The sweeping roller of a vacuum robot turns at 1,200 rpm, and this piece supports its free end. The owner pulls it off to cut away hair. It sits in a slot, open at the bottom, in the 2 mm end wall of the roller's housing: the slot is 12.9 mm wide at its mouth, 12.6 mm at its top and 12.5 mm high, with the roller's axis 6.2 mm above its open edge. A guard snaps on from below and closes the slot's mouth; its tongue, about 8 mm wide, stands some 0.2 mm outside the wall and reaches 1 mm above the roller's axis. From the wall's outer face inward, the tip of the roller's 3 mm steel pin lies at 2 mm and the roller's end face at 10.5 mm. The pin brings about 3 N across in normal work and 11 N in a jam, and the roller must also be stopped endways here. There is dust and no oil; the need is 60,000 a year.

It is a plain bearing that runs dry and comes out by hand. Injection-moulded acetal suits a steel pin without oil, and bearing and holder become one piece.

A square plate, 12.4 × 12.4 × 2.5 mm, slides up into the slot with 0.1 to 0.25 mm at each side and cannot turn. As it is square, the owner can put it back in any of four positions.

A 7.6 mm boss carries the bore inward and ends 10 mm from the outer face, 0.5 mm short of the roller. The bore is 3.25 mm with a chamfered mouth and holds 8 mm of the pin. The pressure is 3 / (3 × 8) = 0.13 MPa at 0.19 m/s, or 0.02 MPa m/s, which is mild for acetal.

The bore is blind and leaves a 1.75 mm floor. The pin's tip runs against that floor after 0.25 mm of play, which stops the roller endways and keeps dust out from that side. The plate has no shoulder and could slide out through the slot, so the guard's tongue backs it and takes the thrust, after some 0.2 mm more. Without the guard the block is loose.

The model, in CadQuery:

```python
"""Bearing block."""

import cadquery as cq

DRAFT = 0.7
PLAY = 0.25  # running fit of the steel pin, across and endways
BELLY_TOP = 12
ROLLER_Z = 18.2
ROLLER_FROM = -72
FRAME_HALF = 84

FRAME_LOW = BELLY_TOP
BLOCK = 2 * (ROLLER_Z - FRAME_LOW)
ROLLER_PIN, ROLLER_PIN_LONG, ROLLER_PIN_Z = 3, 16, -6

reach = FRAME_HALF + ROLLER_FROM
long = reach - 2
bore = ROLLER_PIN + PLAY
bore_end = reach - ROLLER_PIN_Z - ROLLER_PIN_LONG - PLAY

block = (
    cq.Workplane("XY")
    .box(BLOCK, BLOCK, 2.5, centered=(True, True, False))
    .edges("|Z")
    .fillet(2.5)
    .faces(">Z")
    .workplane()
    .circle(7.6 / 2)
    .extrude(long - 2.5, taper=DRAFT)
    .faces(">Z")
    .workplane()
    .cskHole(bore, bore + 2 * 0.4, 90, depth=long - bore_end)  # the steel pin runs in it, and its tip takes the thrust
)

result = block
```
